A patient-support trolley hangs from an overhead aluminium track on grooved-rail rollers. Design the roller. Datum: its axis and middle plane.

- Track groove: 90 degree V, centred on the middle plane, 16 mm wide at the mouth and 7 mm deep, with a flat floor 2 mm wide. The roller's axis lies 14.1 mm outside the mouth.
- Bearing: 8 x 22 x 11 mm, centred on the middle plane. Only its outer ring may touch the roller.
- The trolley's plate stands 13 mm to one side of the middle plane.
- Load: 400 N on one flank in use, about 1 kN for a moment in a fall.
- Speed: up to 2.2 m/s, indoors, dry and quiet. The aluminium groove must not be scored.
- 192 a year.

The roller must carry on its flanks and never touch the groove's floor. Two 45 degree flanks fall from a 4 mm wide crest. At 40 mm diameter the crest is 1.1 mm off the floor as placed. Under load the roller settles by 0.1 mm on to its flanks, and the crest stays 1.0 mm off.

Acetal runs quietly on aluminium and won't score it. At 192 a year it is turned from bar, with no mould to pay for. The seat and one flank are cut in one chucking, so they run true to each other.

The width is 18 mm, which covers the groove's mouth and leaves 4 mm to the plate. The bearing's seat is 0.08 mm under size, because plastic gives more than metal, and the groove's load presses the tyre on to the ring. Along the axis the bearing sits between a 3.5 mm shoulder and a circlip in a 23 mm groove. The shoulder's bore is 4 mm smaller than the seat, so it meets only the outer ring.

CAD program (FreeCAD, mm):

```python
"""Cart roller. The track's groove presses its tyre on to the bearing, which lies between a shoulder and a circlip."""

import FreeCAD as App
import Part
from FreeCAD import Vector

Z = Vector(0, 0, 1)
LEAD_IN = 0.5
B30_8 = (8, 22, 11)
PRESS, PRESS_IN_PLASTIC = 0.02, 0.08  # by which a seat is smaller than its bearing
ROLLER_CLIP = (23, 1.1)  # DIN 472 for a 22 bore: the groove
ROLLER_D = 40
ROLLER_W = 18
ROLLER_TIP = 2


def turned(*profile):
    """Revolves corners (r, z) about Z."""
    points = [Vector(r, 0, z) for r, z in profile]
    face = Part.Face(Part.makePolygon(points + points[:1]))
    return face.revolve(Vector(0, 0, 0), Z, 360)


def bearing_bore(size, half, tight=PRESS):
    """A bearing's seat, open toward +Z, with its shoulder below."""
    r, deep = (size[1] - tight) / 2, size[2] / 2
    return [(r + LEAD_IN, half), (r, half - LEAD_IN), (r, -deep), (r - 2, -deep), (r - 2, -half)]


half, top, (groove, wide) = ROLLER_W / 2, ROLLER_D / 2, ROLLER_CLIP
foot = top + ROLLER_TIP - half
roller = turned(*bearing_bore(B30_8, half, PRESS_IN_PLASTIC), (foot, -half), (top, -ROLLER_TIP), (top, ROLLER_TIP), (foot, half))

result = roller.cut(Part.makeCylinder(groove / 2, wide, Vector(0, 0, B30_8[2] / 2), Z))
Part.show(result)
```
